The nose of a toy quadcopter needs a front panel that shows two lamps and lets air in to the electronics. Datum: x from the centre line, y toward the tail, z from the ground.

1. It lies against the body's nose, whose half outline runs through (12.5, -57.2), (18.4, -54.3) and (25.9, -44.7), with corner radii of 22 and 4 at the first two.
2. The body is open behind it from z 32.4 to 40 in the middle.
3. It carries a lamp board 47 × 6 mm, front face at y -44, with 1.8 mm holes at x ±20.8, z 35.9. The LEDs sit at x ±14, and each shines through a separate diffuser, a bar with both ends turned down, within x 9.7 to 19.1 and z 34.6 to 37.3. Behind the bar the diffuser has a flange 1 mm thick, x 9.2 to 19.1 and z 33.6 to 37.8, which is glued to the back of the panel.
4. The hull offers two lugs, y -45.4 to -44.1, with slots 3.3 wide, open upward, centred on those holes. The body's upper half then closes them.
5. No screw may show from outside.
6. Make 100,000 a year.

One ABS moulding, drawn forward, gives the panel, the grille and the mounts. It follows the nose with a 0.1 mm gap. It is up to 1.7 mm thick, and 1.1 mm in the recess round lamps and grille.

Two bosses, 3.2 mm across at their tips, reach back to the lamp board and take its screws from behind. The same bosses drop into the hull's slots, so they locate the panel too, and no screw shows.

The grille has 20 openings. Its bars are 0.5 mm wide at the face and widen to 1.1 mm behind it, because bars of 0.5 mm all the way through would fill badly and break easily. This narrows the air path.

Each lamp has an opening in front of its LED. It follows the outline of the diffuser's bar with a small gap, so that the diffuser goes in from behind and its flange stops on the panel's back.

CAD program (CadQuery, mm):

```python
"""Fascia."""

import math
import cadquery as cq

DRAFT = 0.7  # degrees
LEAN = math.tan(math.radians(DRAFT))
SMALL_PILOT = 1.1
SMALL_BOSS = 3.2
NOSE = [(12.5, -57.2, 22), (18.4, -54.3, 4), (25.9, -44.7)]
FASCIA_ROWS = [(29.5, 1), (33, 1.7), (40.3, 1.6), (43.2, 0.7)]  # height, thickness
FASCIA_FACE = [(0, 31.7), (21, 31.2), (27.2, 30.5), (27.2, 40.3), (24.5, 41.9), (18.5, 42.3), (0, 42.7)]
FASCIA_END, FASCIA_GAP, RECESS_FLOOR = -45, 0.1, 1.1
RECESS = [(19.9, 32.5), (19.9, 38.7), (10.9, 39.3), (10.9, 40.6)]
GRILLE_BARS = [(1.3, 2.3), (4, 5.9), (7, 9.8)]  # x at the foot and at the head
GRILLE_Z, GRILLE_ROWS, GRILLE_PITCH, BAR, BAR_H = 33.6, 4, 1.6, 0.5, 0.35
BAR_ROOT = 1.1  # the bars widen behind their faces
GRILLE_TOP = GRILLE_Z + GRILLE_ROWS * GRILLE_PITCH
LAMP_BAR = [(9.7, 35.4), (10.5, 34.6), (12, 36.1), (16.7, 36.1), (18.2, 34.6), (19.1, 35.4), (17.2, 37.3), (11.5, 37.3)]
LAMP_SCREW_X = 20.8
LAMP_Z = 35.9
LAMP_LUG_Y = -45.4
LAMP_LUG_T = 1.3
LAMP_BOARD_Y = LAMP_LUG_Y + LAMP_LUG_T + 0.1


def flipped(corners):
    """The same outline on the other side of the centre line."""
    return [(-c[0], *c[1:]) for c in reversed(corners)]


def both(half):
    return half + [c for c in flipped(half) if c[0]]


def sides(corners, inset=0.0, z=0.0):
    """The edges of a counterclockwise outline through corners (x, y, radius), its sides moved inward by inset."""
    points, n = [cq.Vector(c[0], c[1], z) for c in corners], len(corners)
    ways = [(points[(k + 1) % n] - points[k]).normalized() for k in range(n)]
    stops = []
    for k, corner in enumerate(corners):
        come, go = ways[k - 1], ways[k]
        at = points[k] + (go - come) * (inset / come.cross(go).z)
        if len(corner) > 2:
            r = corner[2] - inset
            half = come.getAngle(go) / 2
            reach = r * math.tan(half)
            stops.append([at - come * reach, at + (go - come).normalized() * (r / math.cos(half) - r), at + go * reach])
        else:
            stops.append([at])
    edges = []
    for k, stop in enumerate(stops):
        if len(stop) > 1:
            edges.append(cq.Edge.makeThreePointArc(*stop))
        edges.append(cq.Edge.makeLine(stop[-1], stops[(k + 1) % n][0]))
    return edges


def lofted(corners, *levels):
    """An outline carried straight through levels (z, inset), whose flat faces stay planes."""
    sections = [sides(corners, inset, z) for z, inset in levels]
    faces = [cq.Face.makeFromWires(cq.Wire.assembleEdges(s)) for s in (sections[0], sections[-1])]
    for lower, upper in zip(sections, sections[1:]):
        for a, b in zip(lower, upper):
            if a.geomType() == "LINE":
                quad = [a.startPoint(), a.endPoint(), b.endPoint(), b.startPoint()]
                faces.append(cq.Face.makeFromWires(cq.Wire.makePolygon(quad, close=True)))
            else:
                faces.append(cq.Face.makeRuledSurface(a, b))
    return cq.Workplane(obj=cq.Solid.makeSolid(cq.Shell.makeShell(faces)))


def boss(x):
    """A round boss that grows by the draft from its tip toward its root."""
    height = 56 + LAMP_BOARD_Y
    return cq.Workplane(
        obj=cq.Solid.makeCone(
            SMALL_BOSS / 2,
            SMALL_BOSS / 2 + height * LEAN,
            height,
            cq.Vector(x, LAMP_BOARD_Y, LAMP_Z),
            cq.Vector(0, -1, 0),
        )
    )


def pilot(x, depth=4.8, lead=0.15):
    """The cored hole of a tapping screw: its diameter is reached halfway down, with draft and a lead-in."""
    mouth = (SMALL_PILOT + depth * LEAN) / 2
    foot = (SMALL_PILOT - depth * LEAN) / 2
    return (
        cq.Workplane("XY", origin=(x, LAMP_BOARD_Y, LAMP_Z))
        .polyline([(0, 0), (mouth + lead, 0), (mouth, -lead), (foot, -depth), (0, -depth)])
        .close()
        .revolve(360, (0, 0), (0, 1))
    )


def from_front(corners, y0, y1, inset0=0.0, inset1=0.0):
    """An outline in x and z, carried from y0 to y1."""
    return lofted(corners, (-y0, inset0), (-y1, inset1)).rotate((0, 0, 0), (1, 0, 0), 90)


NOSE_PLAN = both([*NOSE[:-1], (NOSE[-1][0] + 3.75, NOSE[-1][1] + 4.8)])


def nose_prism(outset):
    plan = cq.Wire.assembleEdges(sides(NOSE_PLAN, -FASCIA_GAP - outset, 25))
    return cq.Workplane(obj=cq.Solid.extrudeLinear(plan, [], cq.Vector(0, 0, 25)))


def grille_cell(left, right, low, high, grow):
    """The field between two bars and two heights."""

    def x(bar, z):
        return bar[0] + (bar[1] - bar[0]) * (z - GRILLE_Z) / (GRILLE_TOP - GRILLE_Z)

    low, high = low - grow, high + grow
    return [(x(left, low) - grow, low), (x(right, low) + grow, low), (x(right, high) + grow, high), (x(left, high) - grow, high)]


def grille_prisms(cells, grow):
    plan = cq.Workplane("XZ", origin=(0, -50, 0))
    for cell in cells:
        plan = plan.polyline(grille_cell(*cell, grow)).close()
    return plan.extrude(12)


bars = [(-a, -b) for a, b in reversed(GRILLE_BARS)] + GRILLE_BARS
rows = [GRILLE_Z + k * GRILLE_PITCH for k in range(GRILLE_ROWS + 1)]
cells = [(*flanks, *heights) for flanks in zip(bars, bars[1:]) for heights in zip(rows, rows[1:])]

recess = from_front(both(RECESS), -62, -50, 0, 0.2).cut(nose_prism(RECESS_FLOOR))

grille = (
    grille_prisms([(bars[0], bars[-1], GRILLE_Z, GRILLE_TOP)], BAR / 2)
    .cut(grille_prisms(cells, -BAR / 2))
    .intersect(nose_prism(RECESS_FLOOR + BAR_H))
)

lamp_bar = from_front(LAMP_BAR, -60, -52, -0.15, -0.02)

piece = (
    lofted(NOSE_PLAN, *((z, -FASCIA_GAP - t) for z, t in FASCIA_ROWS))
    .intersect(from_front(both(FASCIA_FACE), FASCIA_END, -62, 0, 0.25))
    .cut(recess)
    .union(grille)
    .cut(nose_prism(0))
    .cut(grille_prisms(cells, -BAR_ROOT / 2))
    .cut(lamp_bar)
    .cut(lamp_bar.mirror("YZ"))
)
for x in (LAMP_SCREW_X, -LAMP_SCREW_X):
    piece = piece.union(boss(x).intersect(nose_prism(0.5))).cut(pilot(x))

result = piece
```
